The drone's electronics need a firm floor inside its foam body. Coordinates: x aft from the wing's leading edge, y from the centre plane, in mm.

The floor lies on a foam shelf with an opening from x = 216 to 374 and y = ±48. The body's inside is at least 80 from the centre plane; a bulkhead stands at x = 395.

It carries:
- power board 64 × 124, centred at x = 252, on M3 spacers at ±28, ±58 from its middle; thick leads reach its underside from below
- autopilot 82 × 50 at x = 338, on a 66 × 40 soft pad
- receivers 44 × 30 at (315, 44) and 40 × 22 at (315, −44)

Together they weigh under 0.25 kg. Landings are rough, and every gram counts. 600 a year; it goes in before the body is closed.

For a flat, light plate that glues well to foam I take 3 mm plywood, cut by laser. There is no tool to pay for, and its windows cost only cutting time.

The outline runs from x = 213 to 386, 130 mm wide in front and 116 mm behind. It rests at least 15 mm on the shelf at each side in front and 10 mm at the rear, so the load of a hard landing spreads over the foam.

A 63 × 100 mm window under the power board lets the thick leads come straight up. Two smaller windows, one of them under the autopilot's pad, take out weight.

The board's four screw holes stand over the shelf. I drill them 3.2 mm and countersink them from below, so the heads lie flush and the plate beds flat. At least 4 mm of wood remains between each countersink and the window.

CAD program (FreeCAD, mm):

```python
"""Avionics deck."""

import math

import FreeCAD as App
import Part
from FreeCAD import Vector

PLY = 3
BOARD_X = 252
BOARD_HOLES = (56, 116)
AUTOPILOT_X = 338


def outline(points):
    """A flat face through (u, v) or (u, v, corner radius)."""
    corners = [Vector(p[0], p[1], 0) for p in points]
    bends = []
    for i, p in enumerate(points):
        corner = corners[i]
        r = p[2] if len(p) > 2 else 0
        if not r:
            bends.append((corner, None, corner))
            continue
        back = (corners[i - 1] - corner).normalize()
        ahead = (corners[(i + 1) % len(corners)] - corner).normalize()
        half = back.getAngle(ahead) / 2
        start = corner + back * (r / math.tan(half))
        middle = corner + (back + ahead).normalize() * (r / math.sin(half) - r)
        end = corner + ahead * (r / math.tan(half))
        bends.append((start, middle, end))
    edges = []
    for i, (start, middle, end) in enumerate(bends):
        edges.append(Part.LineSegment(bends[i - 1][2], start).toShape())
        if middle is not None:
            edges.append(Part.Arc(start, middle, end).toShape())
    return Part.Face(Part.Wire(edges))


def both_sides(half):
    """An outline from its half on one side of the first axis."""
    return [*half, *((p[0], -p[1], *p[2:]) for p in half[::-1] if p[1])]


def oblong(u0, u1, v0, v1, r=0):
    return [(u0, v0, r), (u1, v0, r), (u1, v1, r), (u0, v1, r)]


def prism(points, a, b):
    """An outline drawn out from a to b along z."""
    return outline(points).translated(Vector(0, 0, a)).extrude(Vector(0, 0, b - a))


def grid(size):
    return [(i * size[0] / 2, j * size[1] / 2) for i in (-1, 1) for j in (-1, 1)]


def deck_blank():
    windows = [
        oblong(BOARD_X - 31, BOARD_X + 32, -50, 50, 6),
        oblong(344, 376, 27, 48, 6),
        oblong(AUTOPILOT_X - 22, AUTOPILOT_X + 22, -11, 11, 6),
    ]
    blank = prism(both_sides([(213, 65, 6), (290, 65), (386, 58, 8)]), -PLY / 2, PLY / 2)
    for window in windows:
        blank = blank.cut(prism(window, -PLY, PLY))
    return blank


deck = deck_blank()
for x, y in grid(BOARD_HOLES):
    # 90 degree countersinks, open at the underside
    deck = deck.cut(Part.makeCylinder(1.6, 2 * PLY, Vector(BOARD_X + x, y, -PLY)))
    deck = deck.cut(Part.makeCone(3.4, 0, 3.4, Vector(BOARD_X + x, y, -PLY / 2)))

result = deck
Part.show(result)
```
